Between two columns hangs an electrical cabinet, and above it, below the beam, a gap shows the wiring behind. Close this gap from the front.

Datum: the cabinet's roof for heights, the columns' front faces for depth.

- The columns stand 617.1 mm apart, give or take a millimetre from welding.
- Each column has two M5 threads in its inner face, 30 mm behind the front, at heights 21 and 63 mm.
- Slotted shims, 1.5 mm thick before peeling, are available for the sides.
- Plates under the beam begin at a height of 91 mm, and their screw heads hang down to 81.6 mm. The plates reach 59 mm in from each column; between them the beam's underside is at 103.5 mm.
- The panel carries only itself, but must not rattle.
- It must come off without moving the cabinet or the beam.
- Yearly need: 120, in an oily workshop.

The threads face inwards, so the panel needs sides to be screwed through. A shallow channel gives them: one strip of 1.9 mm DC01 with two bends. These stiffen only the ends of the long face; it does not rattle because four screws clamp its ends and it touches nothing between them.

It is 614.1 mm wide. That leaves 1.5 mm at each side for a shim peeled to the true gap, so screws do not pull the columns together or bow the panel. Columns at their widest, 618.1 mm apart, leave 2 mm at each side; there a second shim, peeled to 0.5 mm, goes in with the first. The flanges are 45 mm deep and put 5.5 mm holes 30 mm behind the face, with 12 mm of sheet left behind them.

At the panel's ends a height of 78 mm, set 3 mm above the cabinet, leaves 10 mm below the beam's plates and 0.6 mm below their screw heads. The panel can therefore slide out backwards once its four screws are undone from inside the channel. At that height throughout, it would leave a slot 22.5 mm high and 500 mm wide open under the beam, between the plates. The middle 480 mm of its face therefore rises by 19 mm, to a height of 100 mm. That clears the plates by 10 mm at each side and the beam by 3.5 mm, so the panel still slides out.

Laser cutting, folding and powder coat are all it needs, besides a flap disc that breaks the cut edges, drawn square, by 0.3 mm before coating.

The part in OpenSCAD (millimetres):

```openscad
// Head panel. z = 0 is its lower edge, 3 mm above the cabinet's roof; y = 0 is the columns' front.

$fn = 96;
eps = 0.01;

GA14 = 1.9;
INCH = 25.4;
BEND_R = 3;
CLEAR_5 = 5.5;
SHIM_T = 1.5;
COLUMN = 3.5 * INCH;
COLUMN_X = 353;
BAY_HALF = COLUMN_X - COLUMN / 2 - SHIM_T;  // cabinet and panels hang between the columns, with a shim on each side
FILLER_FLANGE = 45;
FILLER_SCREW_Y = 30;
HEAD_PANEL_H = 78;
RISE_W = 480;  // the middle of the face rises between the beam's plates
RISE_H = 19;

height = HEAD_PANEL_H;
FILLER_SCREWS = [18, height - 18];
top = height + RISE_H;

// The bay's width up to depth, with corners of radius r about the bends' centres.
module bay_outline(depth, r) {
    bend = BEND_R + GA14;
    half = BAY_HALF - bend + r;
    hull() {
        for (side = [-1, 1])
            translate([side * (BAY_HALF - bend), bend])
                circle(r);
        translate([-half, bend])
            square([2 * half, depth - bend]);
    }
}

// The section of a sheet with a flange bent back at each end.
module bay_section(depth) {
    difference() {
        bay_outline(depth, BEND_R + GA14);
        bay_outline(depth + eps, BEND_R);
    }
}

difference() {
    union() {
        linear_extrude(height)
            bay_section(FILLER_FLANGE);
        translate([-RISE_W / 2, 0, 0])
            cube([RISE_W, GA14, top]);
    }
    for (z = FILLER_SCREWS)
        translate([0, FILLER_SCREW_Y, z])
            rotate([0, 90, 0])
                cylinder(d = CLEAR_5, h = 2 * BAY_HALF + 2 * eps, center = true);
}
```
